This wheel is driven low in a servo's gearbox but must turn a pinion that sits higher, above a fixed turret on the same axis. Heights are from the deck's floor.

The turret is 7 mm across at its top, at 5.2, and under 7.8 mm down to 0.4, where its foot blends out. The pinion to be carried starts at 5.25: 12 teeth of module 0.4, 25°, shift +0.35, turned down to 4.9 mm up to 7.45, then a ground round step of 5.5 mm up to 8.35. The driving gear has 16 teeth, module 0.3, 20°, shift +0.7, at 13.3 mm centres, and works from 0.05 to 2.5. The ratio is 4.5:1. Other gears pass over the rim at 2.55 and over the hub at 8.7, and one passes below at 0.05.

Torque at stall is 1.8 N·m, at a slow turn, in grease. Annual need: 30,000.

The turret stands where a hub would be, so the hub becomes a cup over it: 11.5 mm outside, 9 mm bore, 7.95 mm tall. It clears the turret by about 0.6 mm or more at the side and 0.35 mm at the top.

The cup's roof is 2.8 mm thick and holds the pinion in two ways. A ground seat 0.9 mm deep presses on the 5.5 mm step and centres it. Below that, a broached hole in the pinion's tooth form keys it on the flanks alone, with 0.07 mm of clearance at roots and tips so that the two fits do not fight.

The 4.5:1 ratio gives 72 teeth. Their face of 1.8 mm leaves 0.35 mm to the gears above and below. At stall the tooth force is 1.8 / 0.0109 = 165 N, a contact stress of about 2,230 MPa, which calls for hardened flanks. Hence 16MnCr5, turned, broached, hobbed and hardened.

The model, in CadQuery:

```python
"""Second wheel. Its hub is a cup that covers the deck's turret and lifts the pinion to the next gear.

The part's z = 0 is its underside, 0.4 above the deck's floor. The levels named _Z are the servo's, where that floor lies at 29.3.
"""

import math
import cadquery as cq


class Gear:
    def __init__(self, module, teeth, shift, pressure, thinning):
        self.module = module
        self.teeth = teeth
        self.shift = shift
        self.pressure = pressure
        self.thinning = thinning


CENTRES_2 = 13.3
PINION_THINNING = 0.01  # the wheel gives the rest of the backlash


def involute(angle):
    return math.tan(angle) - angle


def mesh(module, teeth, centres, shift, pressure, backlash):
    """A pinion with this profile shift, and the wheel whose own shift brings the pair to these centres."""
    angle = math.radians(pressure)
    working = math.acos(module * sum(teeth) / 2 * math.cos(angle) / centres)
    shifts = (involute(working) - involute(angle)) * sum(teeth) / 2 / math.tan(angle)
    return Gear(module, teeth[0], shift, pressure, PINION_THINNING), Gear(module, teeth[1], round(shifts - shift, 3), pressure, round(backlash - PINION_THINNING, 3))


def tip_d(gear):
    return gear.module * (gear.teeth + 2 + 2 * gear.shift)


def root_d(gear):
    return tip_d(gear) - 4.5 * gear.module


_, WHEEL_2 = mesh(0.3, (16, 72), CENTRES_2, shift=0.7, pressure=20, backlash=0.05)
PINION_2, _ = mesh(0.4, (12, 53), CENTRES_2, shift=0.35, pressure=25, backlash=0.04)
ROOT_ROUND = 0.2  # the rounded root takes this share of the module
STUB_2 = 4.9
STUB_PRESS = 0.01  # a side
PILOT_2_D = 5.5
PILOT_2 = 0.9
STUB_CLEAR = 0.08  # at roots and tips, less STUB_PRESS, so that the flanks alone key wheel and pinion
BUSH_SEAT_Z = 28.1
GREASE_FILM = 0.05
WHEEL_GAP = 0.35
WHEEL_1_FACE = 1.4
WHEEL_2_FACE = 1.8
OUTPUT_FACE = 5.8
DISH = 0.5
BUSH_FLANGE = 0.3
GEAR_1_Z = BUSH_SEAT_Z + BUSH_FLANGE + GREASE_FILM
WHEEL_1_Z = GEAR_1_Z - DISH
WHEEL_2_Z = WHEEL_1_Z + WHEEL_1_FACE + WHEEL_GAP
PINION_3_Z = WHEEL_2_Z + WHEEL_2_FACE + WHEEL_GAP
WHEEL_3_Z = PINION_3_Z + OUTPUT_FACE + WHEEL_GAP
CUP_D, CUP_BORE, CUP_ROOF = 11.5, 9, 2.8
CUP_HEIGHT = WHEEL_3_Z - WHEEL_GAP - WHEEL_2_Z
CUP_DEPTH = CUP_HEIGHT - CUP_ROOF


def polar(radius, angle):
    return radius * math.cos(angle), radius * math.sin(angle)


def half_tooth(gear, radius):
    """Half the angle that an involute tooth takes at this radius."""
    pressure, pitch_d = math.radians(gear.pressure), gear.module * gear.teeth
    roll = math.acos(min(pitch_d / 2 * math.cos(pressure) / radius, 1))
    thickness = gear.module * (math.pi / 2 + 2 * gear.shift * math.tan(pressure)) - gear.thinning
    return thickness / pitch_d + involute(pressure) - involute(roll)


def teeth_outline(gear, across=None, grow=0, clear=0):
    """A spur gear with a tooth on +x; across tops the teeth, grow adds to every face, and clear to roots and tips."""
    root, tip = root_d(gear) / 2 + clear, (across or tip_d(gear)) / 2 + clear
    start = root + ROOT_ROUND * gear.module
    radii = [start + (tip - start) * k / 4 for k in range(5)]
    flank = [(r + grow, half_tooth(gear, r) + grow / r) for r in radii]
    (foot_r, foot), (tip_r, land) = flank[0], flank[-1]
    pitch = 2 * math.pi / gear.teeth
    outline = cq.Workplane("XY")
    for at in (k * pitch for k in range(gear.teeth)):
        outline = (
            outline.spline([polar(r, at - a) for r, a in flank])
            .threePointArc(polar(tip_r, at), polar(tip_r, at + land))
            .spline([polar(r, at + a) for r, a in reversed(flank)])
            .threePointArc(polar(root + grow, at + pitch / 2), polar(foot_r, at + pitch - foot))
        )
    return outline.close()


cup = cq.Workplane("XY").circle(CUP_D / 2).extrude(CUP_HEIGHT)
bore = cq.Workplane("XY").circle(CUP_BORE / 2).extrude(CUP_DEPTH)
stub = teeth_outline(PINION_2, STUB_2, -STUB_PRESS, STUB_CLEAR).extrude(CUP_HEIGHT)
pilot = cq.Workplane("XY").workplane(offset=CUP_HEIGHT).circle(PILOT_2_D / 2 - STUB_PRESS).extrude(-PILOT_2)

wheel = teeth_outline(WHEEL_2).extrude(WHEEL_2_FACE).union(cup).cut(bore).cut(stub).cut(pilot)

result = wheel
```
